- Top cover of a tracked metal-detecting robot, from tail to nose.
- Datum: y aft from hull centre, z from the ground.
- Side walls: 152 mm over their outer faces, 8 mm thick, flat on top at z = 129.2, then rounded down aft at 67.2 mm radius about (97, 62). Screws at y = 57 and 38 degrees round the tail.
- Two ribs at x = ±17 support the front. Their tops lie on a slope that rises forward at 10 degrees from y = 5, and screws enter 120 and 144 mm up that slope.
- A mast foot, 30 mm round, is lowered through at y = 30, its rod at y = 3. Cables enter beside it.
- A panning head stands on three M4 screws at (-14.7, 75), (-14.7, 85) and (34.9, 85).
- The slope carries a 110 x 68 mm board and a 152 x 55 mm panel with two 1.5 W lamps that need cooling.
- A search coil starts at y = -252: keep metal 50 mm away, and its echo short.
- A hand presses the front edge with 100 N. Outdoor use, 5 a year.

One sheet can do all of this: 0.8 mm stainless, laser-cut flat with its holes, then rolled at tail, ramp, brow and nose. It needs no paint outdoors and draws heat from the lamps. Its eddy currents also die over ten times faster than those in aluminium of the same gauge, which suits the coil.

The sheet can't carry the hand alone. Where the cable opening leaves 85 mm of sheet, 100 N acts about 135 mm out on a section of 9 mm³ and would give about 1500 MPa. So the ramp is screwed to both ribs.

Past the ramp the sheet turns down 57 degrees round a 12 mm brow, curves on at 170 mm radius and ends in a 12 mm lip at y = -200, which leaves 52 mm to the coil. The tail wraps 110 degrees, down to 39 mm above the ground.

The mast's slot is 34 mm wide, 2 mm clear of the foot on each side. It opens forward into a wider bay for the cables.

The part in OpenSCAD (millimetres):

```openscad
// Deck. Tail, deck, ramp and nose in one sheet; its origin lies on the flat top.

$fn = 96;
eps = 0.1;

M2_FREE = 2.4;
M3_FREE = 3.4;
M4_FREE = 4.5;
TAPPING_FREE = 3.2;
HULL_W = 152;
SIDE_T = 8;
SIDE_OUT = HULL_W / 2;
SIDE_MID = SIDE_OUT - SIDE_T / 2;
DECK_T = 0.8;
TAIL_Y = 97;
TAIL_R = 68;
TAIL_WRAP = 110;
TAIL_Z = -TAIL_R;
RAMP_Y = 5;
RAMP_ANGLE = 10;
RAMP_R = 100;
RAMP_L = 157;
RAMP_TANGENT = RAMP_R * tan(RAMP_ANGLE / 2);
BROW_R = 12;
BROW_ANGLE = 57;
BROW_FLAT = 5;
NOSE_R = 170;
NOSE_ANGLE = 19;
NOSE_LIP = 12;
NOSE_HOLE = 4;
NOSE_CORNER = 2;
DECK_SCREW_Y = 57;
TAIL_SCREW_ANGLE = 38;
DECK_SPARE_S = -39;
SLOT_W = 34;
SLOT_REAR = 55;
BAY_RIGHT = 50;
BAY_REAR = -14;
BAY_FRONT = -46;
BAY_CORNER = 4;
RIB_X = 17;
RIB_SCREW_S = [-120, -144];
HEAD_Y = 80;
SERVO_L = 40.4;
SERVO_AXIS = 10.1;
SERVO_MID = SERVO_L / 2 - SERVO_AXIS;
SERVO_HOLE_PITCH = [49.5, 10];
SERVO_SCREWS = [for (p = [[1, 1], [-1, 1], [-1, -1]])
    [SERVO_MID + p[0] * SERVO_HOLE_PITCH[0] / 2, p[1] * SERVO_HOLE_PITCH[1] / 2]];
PANEL_S = -127.5;
PANEL_SCREWS = [[-SIDE_MID, 0], [SIDE_MID, 0]];
LAMP_WIRE_X = 30;
GROMMET_HOLE = 4;
TOGGLE_HOLE = 6.2;
DETECTOR_AT = [10.5, -65];
DETECTOR_HOLES = [96, 48];
DETECTOR_SCREWS = [for (i = [-1, 1], j = [-1, 1])
    [i * DETECTOR_HOLES[0] / 2, j * DETECTOR_HOLES[1] / 2]];

function way(heading) = [cos(heading), sin(heading)];
function left(heading) = [-sin(heading), cos(heading)];

// One side of a strip, shifted to the left of the side that the runs describe.
function side(at, heading, runs, shift = 0, i = 0) =
    i == len(runs) ? [at] :
    let (run = runs[i])
    len(run) == 1
        ? concat([at], side(at + run[0] * way(heading), heading, runs, shift, i + 1))
        : let (
            turn = sign(run[1]),
            r = turn * run[0] - shift,
            centre = at + r * left(heading),
            n = ceil(abs(run[1])),
            end = heading + run[1]
          )
          concat(
            [for (k = [0 : n - 1]) centre - r * left(heading + run[1] * k / n)],
            side(centre - r * left(end), end, runs, shift, i + 1)
          );

RIB_SCREWS = [for (x = [RIB_X, -RIB_X], s = RIB_SCREW_S) [x, s]];
DECK_START = [TAIL_Y + TAIL_R * sin(TAIL_WRAP), TAIL_Z + TAIL_R * cos(TAIL_WRAP)];
DECK_HEADING = 180 - TAIL_WRAP;
DECK_RUNS = [
    [TAIL_R, TAIL_WRAP],
    [TAIL_Y - RAMP_Y - RAMP_TANGENT],
    [RAMP_R, -RAMP_ANGLE],
    [RAMP_L - RAMP_TANGENT],
    [BROW_R, BROW_ANGLE],
    [BROW_FLAT],
    [NOSE_R, NOSE_ANGLE],
    [NOSE_LIP]
];
DECK_TOP = side(DECK_START, DECK_HEADING, DECK_RUNS);
NOSE_END = DECK_TOP[len(DECK_TOP) - 1];
NOSE_TILT = BROW_ANGLE + NOSE_ANGLE - RAMP_ANGLE;
DECK_FLAT_HOLES = concat(
    [for (x = [-SIDE_MID, SIDE_MID]) [x, DECK_SCREW_Y, TAPPING_FREE]],
    [for (p = SERVO_SCREWS) [p[0], HEAD_Y + p[1], M4_FREE]]
);
DECK_RAMP_HOLES = concat(
    [for (x = [-SIDE_MID, SIDE_MID]) [x, DECK_SPARE_S, M3_FREE]],
    [for (p = RIB_SCREWS) [p[0], p[1], TAPPING_FREE]],
    [for (x = [-LAMP_WIRE_X, LAMP_WIRE_X]) [x, PANEL_S, GROMMET_HOLE]],
    [for (p = DETECTOR_SCREWS) [DETECTOR_AT[0] + p[0], DETECTOR_AT[1] + p[1], M2_FREE]],
    [for (p = PANEL_SCREWS) [p[0], PANEL_S + p[1], M2_FREE]],
    [[0, PANEL_S, TOGGLE_HOLE]]
);

// On the tail's outside, so many degrees aft of its top.
module tail(x, angle) {
    translate([x, TAIL_Y, TAIL_Z])
        rotate([-angle, 0, 0])
            translate([0, 0, TAIL_R])
                children();
}

module ramp(x = 0, s = 0) {
    translate([0, RAMP_Y, 0])
        rotate([-RAMP_ANGLE, 0, 0])
            translate([x, s, 0])
                children();
}

// On the nose lip's outside, s up from its free edge.
module lip(x = 0, s = 0) {
    translate([0, NOSE_END[0], NOSE_END[1]])
        rotate([NOSE_TILT, 0, 0])
            translate([x, s, 0])
                children();
}

// The edge view of a strip t thick: runs are [length] or [radius, angle] of the
// side that begins at start; the other side lies to its left.
module strip(start, heading, runs, t) {
    a = side(start, heading, runs);
    b = side(start + t * left(heading), heading, runs, t);
    polygon(concat(a, [for (i = [len(b) - 1 : -1 : 0]) b[i]]));
}

// The mast's slot and the cable bay, seen from above.
module deck_opening() {
    half = SLOT_W / 2;
    offset(r = BAY_CORNER) offset(delta = -BAY_CORNER)
        offset(r = -BAY_CORNER) offset(delta = BAY_CORNER)
            union() {
                translate([-half, BAY_FRONT])
                    square([SLOT_W, SLOT_REAR - half - BAY_FRONT]);
                translate([-half, BAY_FRONT])
                    square([BAY_RIGHT + half, BAY_REAR - BAY_FRONT]);
                translate([0, SLOT_REAR - half])
                    circle(half);
            }
}

module hole(d) {
    cylinder(d = d, h = 4, center = true);
}

module nose_corner() {
    linear_extrude(4, center = true)
        difference() {
            translate([SIDE_OUT - NOSE_CORNER, -eps])
                square([NOSE_CORNER + eps, NOSE_CORNER + eps]);
            translate([SIDE_OUT - NOSE_CORNER, NOSE_CORNER])
                circle(NOSE_CORNER);
        }
}

module deck() {
    difference() {
        rotate([90, 0, 90])
            linear_extrude(HULL_W, center = true)
                strip(DECK_START, DECK_HEADING, DECK_RUNS, DECK_T);

        for (x = [-SIDE_MID, SIDE_MID])
            lip(x, NOSE_LIP / 2) hole(NOSE_HOLE);
        lip() {
            nose_corner();
            mirror([1, 0, 0]) nose_corner();
        }
        for (x = [-SIDE_MID, SIDE_MID])
            tail(x, TAIL_SCREW_ANGLE) hole(TAPPING_FREE);
        for (h = DECK_FLAT_HOLES)
            translate([h[0], h[1], 0]) hole(h[2]);
        for (h = DECK_RAMP_HOLES)
            ramp(h[0], h[1]) hole(h[2]);
        linear_extrude(30, center = true)
            deck_opening();
    }
}

deck();
```
